- Last link of an underwater arm. It carries the jaw's drive and provides the fixed side of the grip.
- Datum: centre of the wrist's output face; x along the arm, y along the jaw's axis.
- Wrist hub: 42 across, sealed face, four M5 screws and two 5 mm dowels on a 27 circle.
- Jaw drive: 76 across, 98 long, axis at x 144, rear face at y −49; four M4 threads and two 4 mm dowels on a 67 circle.
- The moving finger closes from below to z 0, and reaches 140 past the jaw's axis.
- On one arm it carries a 3 mm blade on its side, from y −12 to −15, which rises past z 0 between 72 and 88 from the axis and must shear rope.
- Tube up to 65 must sit securely.
- Jaw torque: 37 N m peak.
- 24 a year, sea water.

Since the grip needs one fixed side, I make it part of the link. The finger then cannot work loose, and only one finger needs a drive. The whole is milled from a 6061 block. Only the four countersinks inside the wrist flange need another way, as the finger stands in line with the upper two: they are cut from behind, by a cutter set on its rod through the hole.

From the wrist, a 10 mm flange leads into a channel with a 10 mm back and 5 mm walls. The back passes behind the jaw's drive, and past it a crank brings the metal over to the middle, where the finger lies. As drawn, the drive does not seat on the back: its two dowels stand 6 mm out, but their holes run from y −49 toward the drive and cut only 1 mm into the back. Before the link is made, they must be turned round, so that they are reamed through all 10 mm of the back.

Gripping at 120 from the axis gives 37 / 0.12 = 308 N. The back is 54 to the side, so it twists with 17 N m. At 10 × 32 mm that is about 19 MPa. Cutting loads it more: at 72 from the axis the blade presses with 37 / 0.072 = 514 N, 42 to the side of the back, which gives 22 N m and about 25 MPa. That is still little for 6061.

The finger tapers from 30 to 9 high and has a shallow round notch 120 out, which helps to keep a tube from rolling out. Its side lies at y −12.1, which is 0.1 past the blade's seat on the moving finger. The blade stands on shims and passes the side with 0.2 between them, so the finger itself is the second cutting edge. Without shims, and with the side at y −11.8, that gap would be what remains of 37.2 on this part, 98 on the drive and 61 on the moving finger: at ±0.1 each the blade could strike by 0.1 or stand 0.5 off. With 36.9 on this part the shims are 0.3 thick, and from 0 to 0.6 at those limits. I ask the moving finger's designer for them, in steps of 0.1. They are chosen with the jaw closed, before the blade goes on: as much as this finger stands past the blade's seat, plus 0.2.

CAD program (build123d, mm):

```python
"""Forearm."""

import functools
import math
from collections import namedtuple
from build123d import *

Module = namedtuple("Module", "d length gear_d ring_l ring_pcd ring_screws ring_screw_l output_d hub_z hub_d hub_pcd hub_screw face_seal ratio rated peak")
JOINT = Module(d=76, length=98, gear_d=62, ring_l=24, ring_pcd=56, ring_screws=10, ring_screw_l=30,
               output_d=44, hub_z=87.5, hub_d=42, hub_pcd=27, hub_screw=5, face_seal=35, ratio=100, rated=27, peak=37)
JOINT_D = JOINT.d
JOINT_L = JOINT.length
JOINT_PCD = 67
LEG = 10
BRACKET_X = 48
FOREARM = 300
JAW_L = 140
ROLL_X = BRACKET_X + LEG
LINK_X = ROLL_X + JOINT_L
X, Y, Z = Vector(1, 0, 0), Vector(0, 1, 0), Vector(0, 0, 1)
CLEARANCE = {3: 3.4, 4: 4.5, 5: 5.5, 6: 6.6, 8: 9, 10: 11}


def sin(degrees):
    return math.sin(math.radians(degrees))


def cos(degrees):
    return math.cos(math.radians(degrees))


def circle_of(d, count=4, start=45, z=0):
    """Points of a bolt circle."""
    return [Vector(d / 2 * cos(a), d / 2 * sin(a), z) for a in (start + 360 * k / count for k in range(count))]


def facing(at, z, x=None):
    return Plane(at, x_dir=x, z_dir=z).location


def point(frame, at):
    return (frame * Pos(Vector(at))).position


def way(frame, direction):
    return point(frame, direction) - frame.position


Bore = namedtuple("Bore", "at along d depth tap thread sink ream", defaults=(0, 0, 0, 0))


def sunk(at, along, m, through, below=0.2):
    """Clearance hole whose ISO 10642 head lies a little below the face."""
    return Bore(Vector(at), Vector(along), CLEARANCE[m], through + 1, sink=round(2.24 * m + 2 * below, 2))


def reamed(at, along, d, through):
    return Bore(Vector(at), Vector(along), round(d - 0.2, 1), through + 3, ream=d)


def dowelled(at, along, d, depth):
    return Bore(Vector(at), Vector(along), round(d - 0.2, 1), depth, ream=d)


@functools.cache
def cutter(d, depth, tap, thread, sink, ream):
    r = (ream or d) / 2
    if sink:
        mouth = [(sink / 2 + 1, 1), (r, r - sink / 2)]
    else:
        mouth = [(tap / 2, 1), (tap / 2, -thread), (r, -thread)] if tap else [(r, 1)]
    corners = [(0, 1), *mouth, (r, -depth), (0, -depth - 0.6 * r)]
    return Solid.revolve(Face(Wire.make_polygon([(r, 0, z) for r, z in corners])), 360, Axis.Z)


def drill(holes):
    add([facing(h.at, -h.along) * cutter(*h[2:]) for h in holes], mode=Mode.SUBTRACT)


def radial(angle):
    return Vector(cos(angle), sin(angle))


def moved(frame, holes):
    return [h._replace(at=point(frame, h.at), along=way(frame, h.along)) for h in holes]


def mirrored(top):
    """Corners of a side view that is the same above and below the axis."""
    return [(x, -z) for x, z in top] + top[::-1]


JOINT_R = JOINT_D / 2
REAR_DOWEL_D = 4
HUB_DOWEL_D = 5
DOWEL_PLAY = 0.03  # the dowels sit tight in the wrist and the jaw's drive; the link is reamed so much over, and slides on
REAR_DOWELS = [radial(a) * (JOINT_PCD / 2) for a in (22.5, 157.5)]


def hub_dowel_spots(size, z):
    return circle_of(size.hub_pcd, 2, 0, z)


def rear_screws(frame, thick):
    """Holes through the piece that a module stands on."""
    return moved(frame, [sunk(p, Z, 4, thick) for p in circle_of(JOINT_PCD, z=-thick)])


def hub_screws(frame, thick=LEG, hole=sunk, size=JOINT):
    """Holes through the piece that a module turns."""
    return moved(frame, [hole(p, -Z, size.hub_screw, thick) for p in circle_of(size.hub_pcd, z=size.length + thick)])


def rear_dowels(frame, thick):
    return moved(frame, [reamed(p, -Z, REAR_DOWEL_D + DOWEL_PLAY, thick) for p in REAR_DOWELS])


def hub_dowels(frame, size=JOINT):
    """Blind, so that no water follows them."""
    return moved(frame, [dowelled(p, Z, HUB_DOWEL_D + DOWEL_PLAY, 6) for p in hub_dowel_spots(size, size.length)])


def pitch_module(x=0):
    return facing((x, -JOINT_L / 2, 0), Y, -X)


def roll_module(x):
    return facing((x, 0, 0), X, Y)


INSIDE, OUTSIDE = JOINT_L / 2, JOINT_L / 2 + LEG
LINK_H = 22
FLANGE_Y = -25
LINK_WEB = 5
CRANK_X, CRANK_T, FINGER_Y, SHIM_ROOM = 48, 22, 12, 0.1  # the finger's side lies so far past the blade's seat; shims under the blade set the gap of 0.2
LINK_HUB_SCREWS = hub_screws(roll_module(-JOINT_L))
FORE_L = FOREARM - LINK_X


def side_plane(y):
    """Sketches in the side view, whose normal is -y."""
    return Plane.XZ.offset(-y)


def cut_away(x0, x1, y0, y1):
    with Locations((x0, y0, 0)):
        Box(x1 - x0, y1 - y0, 200, align=(Align.MIN, Align.MIN, Align.CENTER), mode=Mode.SUBTRACT)


def finger(x, side):
    """Side view of a jaw from its pivot at x, above (1) or below (-1) the bite."""
    with BuildSketch() as jaw:
        Polygon(*[(x + u, side * v) for u, v in ((0, 0.2), (JAW_L, 0.2), (JAW_L, 9), (CRANK_X + CRANK_T, 30), (0, LINK_H if side < 0 else JOINT_R))][::side], align=None)
        with Locations((x + JAW_L - 20, -side * 7)):
            Circle(10.5, mode=Mode.SUBTRACT)
    return jaw.sketch


def link_outline(length, jaw):
    lean = math.degrees(math.atan2(JOINT_R - LINK_H, length - LEG))
    with BuildSketch() as link:
        Polygon(*mirrored([(0, LINK_H), (LEG, LINK_H), (length - JOINT_R * sin(lean), JOINT_R * cos(lean))]), align=None)
        with Locations((length, 0)):
            Circle(JOINT_R)
        if jaw:
            add(finger(length, 1))
            fillet(link.vertices().sort_by_distance((length + JOINT_R, 0, 0))[0], 9.6)
    return link.sketch


def link_pocket(length):
    with BuildSketch() as pocket:
        Polygon(*mirrored([(LEG, LINK_H - LINK_WEB), (length - CRANK_X, LINK_H - LINK_WEB + (JOINT_R - LINK_H) * (length - CRANK_X - LEG) / (length - LEG)), (length - CRANK_X + 1, 50), (length + CRANK_X, 50)]), align=None)
        fillet(pocket.vertices().group_by(Axis.X)[0], 9.6)
    return pocket.sketch


def link_holes(length):
    return LINK_HUB_SCREWS + hub_dowels(roll_module(-JOINT_L)) + rear_screws(pitch_module(length), LEG) + rear_dowels(pitch_module(length), LEG)


length = FORE_L
jaw = True

with BuildPart() as piece:
    extrude(side_plane(LINK_H) * link_outline(length, jaw), LINK_H + OUTSIDE, dir=-Y)
    cut_away(LEG, length + CRANK_X, FLANGE_Y, 50)
    extrude(side_plane(FLANGE_Y) * link_pocket(length), INSIDE + FLANGE_Y, dir=-Y, mode=Mode.SUBTRACT)
    if jaw:
        cut_away(length + CRANK_X, length + 2 * JAW_L, FINGER_Y, 50)
        cut_away(length + CRANK_X + CRANK_T, length + 2 * JAW_L, -OUTSIDE - 1, -FINGER_Y - SHIM_ROOM)
    drill(link_holes(length))

result = piece.part
```
